A steel tube that carries a track's idler slides in and out of the front end of a hollow beam. This piece guides it.

- The beam's inside is 36 x 56 mm, with a weld bead along the inside of one wall. Its outside is 40 x 60 mm.
- The sliding tube is 30 x 50 mm and reaches 214 to 279 mm into the beam.
- A 25 mm pin crosses the beam; its near side is 287 mm behind the beam's mouth.
- The track pulls the idler back with up to 4.4 kN, 66 mm beside the tube's axis, while the tensioner pushes 63 mm above it. The guide takes both tilting moments.
- Both tubes vary by a few tenths of a millimetre.
- The tube moves only when the track is tensioned, a stone is caught or the vehicle reverses hard. It must not rust fast in mud and water.
- 100 a year.

Steel on steel would rust together here, so a plastic sleeve separates the tubes. At 100 a year no mould pays; it is printed from PA12 powder, lying on its side.

Length keeps the pressure down. The tilting moments are about 290 and 280 N m. Over the shortest engagement of 214 mm the peak is about 1.5 MPa, which PA12 bears easily. The sleeve goes 280 mm into the beam and ends before the pin.

Outside it is 35 x 55 mm, with 0.5 mm a side for adhesive. The opening is 30.8 x 50.8 mm, so 0.4 mm a side takes up the tubes' variation. The walls are 2.1 mm.

A groove 0.8 mm deep runs along all four sides, so the weld bead fits whichever wall it is on. A 3 mm lip of 40 x 60 mm stops the sleeve at the beam's mouth, and a 1 mm chamfer leads the tube in.

CAD program (FreeCAD, mm):

```python
"""Slider liner. Bonded into the beam's mouth, with its lip at z = 0; a groove along each side clears the beam's weld bead."""

import FreeCAD as App
import Part
from FreeCAD import Vector

BEAM_W = 40
BEAM_H = 60
SLIDER_W = 30
SLIDER_H = 50
LINER_L, LINER_LIP, LINER_GLUE, LINER_PLAY = 280, 3, 1, 0.8  # both gaps take up what the tubes stray
TUBE_WALL = 2
TUBE_R = 3


def rounded_box(w, h, length, radius, z):
    box = Part.makeBox(w, h, length, Vector(-w / 2, -h / 2, z))
    return box.makeFillet(radius, [e for e in box.Edges if e.BoundBox.ZLength > length / 2])


width, height = BEAM_W - 2 * TUBE_WALL - LINER_GLUE, BEAM_H - 2 * TUBE_WALL - LINER_GLUE
part = rounded_box(width, height, LINER_L, TUBE_R, 0)
for angle, size in ((0, width), (90, height), (180, width), (270, height)):
    groove = Part.makeCylinder(10, LINER_L, Vector(size / 2 + 9.2, 0, 0))
    part = part.cut(groove.rotated(Vector(0, 0, 0), Vector(0, 0, 1), angle))

part = part.fuse(rounded_box(BEAM_W, BEAM_H, LINER_LIP, TUBE_R, -LINER_LIP)).removeSplitter()
part = part.cut(rounded_box(SLIDER_W + LINER_PLAY, SLIDER_H + LINER_PLAY, 2 * LINER_L, 2, -LINER_L))

# the bore's edges on the lip's end face
mouth = [
    e for e in part.Edges
    if e.BoundBox.ZMax < -LINER_LIP + 0.01
    and abs(e.CenterOfMass.x) < SLIDER_W / 2 + LINER_PLAY
    and abs(e.CenterOfMass.y) < SLIDER_H / 2 + LINER_PLAY
]
result = part.makeChamfer(1, mouth)
Part.show(result)
```
